We need the piece that holds one end of the rear swing arm's pivot on a small patrol rover. Datum is the pivot axis, which runs across the vehicle. The pivot pin's flat end is drawn against your inner face by an M8 hex bolt from outside, 13 across flats. A 25 mm square steel post stands upright behind the axis, its front face 17.5 from it. The post's side is parallel to the pin's end, and we set the post sideways to suit your thickness. When one wheel hits a kerb, the pivot pushes with up to 2 kN, in any direction square to its axis. Outdoors, wet and salted in winter. Two per rover, ten a year.

The load lies in the plane of the post's side, so a flat plate welded onto that side carries it edgewise, and nothing needs folding. I laser-cut it from 4 mm S235, which welds to the post and is powder coated with it.

The plate laps the post by 18.5 mm and stops 6.5 short of its rear face, which leaves a ledge for the weld. It is 70 high there and tapers toward the pivot. At the post's front edge, 2 kN × 17.5 mm over 4 × 70² / 6 mm³ gives 11 MPa; the height is there for weld length more than for strength. If the bolt ever slips into bearing, 2,000 / (8 × 4) is 63 MPa. The hole is 8.5, so that the bolt finds the pin's thread after welding. The free corners are rounded to 12.

The part in build123d (millimetres):

```python
"""Swing lug."""

from build123d import *

Z = Vector(0, 0, 1)
LOW = (Align.CENTER, Align.CENTER, Align.MIN)
CLEAR = {3: 3.4, 4: 4.5, 5: 5.5, 6: 6.6, 8: 8.5}
PLATE_T = 4
POST_Y = 262
SWING_Y = 232


def outline(points, plane=Plane.XY):
    """A closed outline; a third number rounds that corner."""
    with BuildSketch(plane, mode=Mode.PRIVATE) as sketch:
        with BuildLine():
            Polyline([p[:2] for p in points], close=True)
        make_face()
        for p in points:
            if len(p) == 3:
                fillet(sketch.vertices().sort_by_distance((p[0], p[1], 0))[0], p[2])
    return sketch.sketch


def holes(d, points, top=40, depth=80):
    with Locations([(x, y, top - depth) for x, y in points]):
        Cylinder(d / 2, depth, align=LOW, mode=Mode.SUBTRACT)


post = POST_Y - SWING_Y
with BuildPart() as lug:
    extrude(outline([(post + 6, -35), (post + 6, 35), (post - 14, 35), (-16, 14, 12), (-16, -14, 12), (post - 14, -35)]), PLATE_T, dir=Z)
    holes(CLEAR[8], [(0, 0)])

result = lug.part
```
